A robot's forearm tube is glued onto its elbow, and a groove remains round the joint. Fill it, so that chips and coolant don't collect there and the glue's edge is hidden.

From the elbow's shoulder (z = 0, along the tube):
- groove floor: radius 34.5 mm;
- groove width: 2.5 mm, closed on the far side by the end of the tube;
- elbow and tube beside it: radius 36 mm.

The tube's end rests on metal below the groove, so your part carries nothing, and nothing moves. It is put on before the tube. To replace it later without breaking the glue, the wrist has to be unscrewed from the tube's far end and a new ring stretched over the tube. It may stand up to 1.5 mm proud. Coolant mist, hand contact. We build 1,500 arms a year.

With no load and no motion, a plain flat ring does the job. It is die cut from 2.5 mm NBR sheet: the sheet's thickness fills the groove's width, and no mould is needed for 1,500 a year. NBR stands coolant. Sheet sold as 2.5 mm can be 0.2 mm or more too thin, and the stretch onto the elbow takes another 0.03 mm, which would leave a slit for coolant, so gauge it and use only sheet of 2.6 to 2.8 mm. The tube, pushed home onto the metal and held there by its cross screws while the glue sets, squeezes the excess outward, to about 1.3 mm proud at most.

The inner radius is 33.8 mm, 0.7 mm under the groove's floor. Stretched by about 2%, the ring grips the elbow and stays put while the tube is pushed on and the glue sets.

The section is 2.5 mm high. On the 34.5 mm floor it comes to a radius of about 37 mm, 1 mm proud of the metal. It rises past both edges of the groove rather than leaving a dip where chips could lodge, and stays within the 1.5 mm allowed.

CAD program (build123d, mm):

```python
"""Elbow ring."""

from build123d import *

STRETCH = 0.7
FORE_R = 36
ELBOW_RING_W = 2.5
ELBOW_RING_R = 34.5
ELBOW_RING = (ELBOW_RING_R - STRETCH, FORE_R + 0.3, ELBOW_RING_W)


def section(*corners):
    """Half section about Z through (r, z) corners; a third number chamfers the corner."""
    points = []
    for k, corner in enumerate(corners):
        here = Vector(corner[:2])
        sides = (corners[k - 1], corners[(k + 1) % len(corners)])
        points += [here + (Vector(side[:2]) - here).normalized() * corner[2] for side in sides] if len(corner) > 2 else [here]
    with BuildSketch(Plane.XZ, mode=Mode.PRIVATE) as sketch:
        with BuildLine():
            Polyline(*points, close=True)
        make_face()
    return sketch.sketch


def ring_section(inner, outer, low, high):
    return section((inner, low), (outer, low), (outer, high), (inner, high))


def plain_ring(inner, outer, width):
    with BuildPart() as ring:
        revolve(ring_section(inner, outer, 0, width), Axis.Z)
    return ring.part


result = plain_ring(*ELBOW_RING)
```
